A desk robot carries a coiled wire aerial on its head. The wire's bare upper end would scratch a hand, and this piece covers it.

- Datum: the wire's end; the wire comes from below, on the axis.
- The wire is brass, 1 mm thick, and straight for its last 9.4 mm.
- Up to 35 mm above the wire's end is free.
- Children pull at it with 5 N, and it must not come off.
- It should weigh next to nothing, since the wire is thin.
- Indoor use, touched often.
- Yearly need: 150.

Solder holds brass to brass without a screw or a crimp, so the tip is turned from C360 bar, which cuts cleanly at this size. Nickel plating keeps it bright under fingers.

The socket is 1.1 mm wide, which leaves 0.05 mm round the wire for the solder to creep in, and 3 mm deep. A 5 N pull spreads over π × 1 × 3 = 9.4 mm², only 0.5 MPa.

Outside it is 3.4 mm across, over three times the wire, so it meets a hand as a blunt end. Its top edge is chamfered by 0.3 mm, and its lower end tapers to 2.2 mm toward the wire.

It is 5.2 mm long: 3 mm over the wire and 2.2 mm beyond. That comes to about 0.4 g, little for a thin wire to carry.

The part in build123d (millimetres):

```python
"""Aerial tip. Origin: the wire's end."""

from build123d import *

EDGE = 0.3  # chamfer on the top edge
AERIAL_TIP = (3.4, 5.2)
AERIAL_TIP_SOCKET = 3
AERIAL_WIRE = 1


def half_section(points):
    """Half of a round piece's section from (diameter, z) points; a third number is the radius of the arc that ends there."""
    with BuildSketch(Plane.XZ) as half:
        with BuildLine():
            for a, b in zip(points, points[1:] + points[:1]):
                ends = (a[0] / 2, a[1]), (b[0] / 2, b[1])
                RadiusArc(*ends, b[2]) if len(b) > 2 else Line(*ends)
        make_face()
    return half.sketch


(d, length), wire, low = AERIAL_TIP, AERIAL_WIRE + 0.1, -AERIAL_TIP_SOCKET
with BuildPart() as tip:
    revolve(half_section([(0, 0), (wire, 0), (wire, low), (d - 1.2, low), (d, low + 0.6), (d, low + length - EDGE), (d - 2 * EDGE, low + length), (0, low + length)]), Axis.Z)

result = tip.part
```
